Please design the long side member of a spreader beam. Two of them stand back to back, 19.05 mm apart, and we need 2,000 a year.

Measure from the middle of the length and from the underside. A bail plate 450.85 mm wide sits centrally against the back. At each end a spacer lies against the back from 527.05 to 603.25 mm out, and its top, 76.2 mm up, finishes flush with the member.

Clevis pins of 12.7 mm, with 16 mm heads, cross both members 25.4 mm up, at 419.1 and 571.5 mm either side of the middle. A head seats on one outer face. On the other, the pin and its clip stand out up to 20 mm and need shielding from knocks.

At worst each member takes 1,394 N down at both outer pins and is held up at the middle. Keep a factor of 3 on yield. Use is indoors.

The worst moment is 1,394 N x 571.5 mm = 797 N m at the middle. A stock channel in mild steel S235, 76.2 mm deep and 36 mm wide with a 6 mm wall, has a section modulus of 17,480 mm³. The stress is 46 MPa against 78 MPa allowed.

The flat back suits the plate and spacers, which are welded to it. The flanges reach 30 mm beyond the web, so they cover the 20 mm of pin and clip.

The piece is sawn square to 1,219.2 mm. That leaves about 6 mm past each spacer, a corner for the end weld. Four holes are drilled through the web in a jig. They are symmetric about the middle, so the same piece turned round serves the other side.

The holes are 13.5 mm, giving the pin 0.8 mm of play for lining up two webs. With the pin hard to one side, its head still overlaps the hole's edge by 0.86 mm.

The model, in CadQuery:

```python
"""Channel. Lies on the back of its web, as on the saw and in the drill jig; -y is the underside."""

import cadquery as cq

INCH = 25.4
BEAM_LENGTH = 48 * INCH
CHANNEL_DEPTH = 3 * INCH
FLANGE_WIDTH = 36
CHANNEL_WALL = 6
OUTER_SPREAD = 45 * INCH
INNER_SPREAD = 33 * INCH
HOLE_D = 17 / 32 * INCH  # takes a 1/2 in clevis pin, and seats its head all round
HOLE_HEIGHT = 1 * INCH  # above the underside
HOLE_Y = HOLE_HEIGHT - CHANNEL_DEPTH / 2
HOLE_PLACES = [side * spread / 2 for spread in (OUTER_SPREAD, INNER_SPREAD) for side in (-1, 1)]

channel = (
    cq.Workplane("XY")
    .box(BEAM_LENGTH, CHANNEL_DEPTH, FLANGE_WIDTH, centered=(True, True, False))
    .faces(">Z")
    .workplane()
    .rect(BEAM_LENGTH, CHANNEL_DEPTH - 2 * CHANNEL_WALL)
    .cutBlind(CHANNEL_WALL - FLANGE_WIDTH)
    .faces(">Z")
    .workplane()
    .pushPoints([(x, HOLE_Y) for x in HOLE_PLACES])
    .hole(HOLE_D)
)

result = channel
```
